This is one side of a swinging link that raises the seat of a treatment chair. Each end turns on a 20 mm shaft through a flanged bush of 23 mm outside diameter with a 10 mm seat; the shafts are 600 mm apart. A 40 mm square cross tube joins the two sides of a link, centred 460 or 480 mm from the lower shaft. Cover posts of 14 mm diameter are welded to the outer face on the centreline, at 104 and 456 mm or at 142 and 526 mm.

At worst the rail takes 130 Nm of bending at the cross tube and 4 kN along its length. Three motor leads run up one of the rails and need two push-in ties, which take 8 mm holes. A parallel link comes within 112 mm, centre to centre. Four rails go into each chair, 4,000 a year.

The bush sets the thickness: 10 mm plate gives it its full seat. A straight bar with round ends, 44 mm high, leaves 10.5 mm of steel round each 23 mm hole and 68 mm clear between the two links at their closest.

Bending at the cross tube is 130 Nm over 10 x 44²/6 = 3,227 mm³, or 40 MPa, and 4 kN along the bar adds 9 MPa. Structural steel has ample reserve for a client who sits to one side and loads one rail more.

The outline and holes are laser-cut, the bush holes at 22 mm to leave metal for reaming. Welding the cross tube pulls the rails, so the bush holes are reamed afterwards to the 23 mm drawn, in line through both. The 8 mm tie holes lie on the centreline, where bending stress is least, at 180 and 340 mm, clear of every cover post. All four rails have them, so one part serves both links and both sides.

The part in OpenSCAD (millimetres):

```openscad
// Link rail.

$fn = 96;

THICK_PLATE = 10;
CLIP_HOLE = 8;
SHAFT_BUSH = 23;
LINK = 600;
LINK_HIGH = 44;
LINK_CLIPS_X = [180, 340];

thick = THICK_PLATE;

module link_profile() {
    difference() {
        hull()
            for (x = [0, LINK])
                translate([x, 0]) circle(d = LINK_HIGH);

        for (x = [0, LINK])
            translate([x, 0]) circle(d = SHAFT_BUSH);

        for (x = LINK_CLIPS_X)
            translate([x, 0]) circle(d = CLIP_HOLE);
    }
}

module link_rail() {
    rotate([90, 0, 0])
        linear_extrude(height = thick, center = true)
            link_profile();
}

link_rail();
```
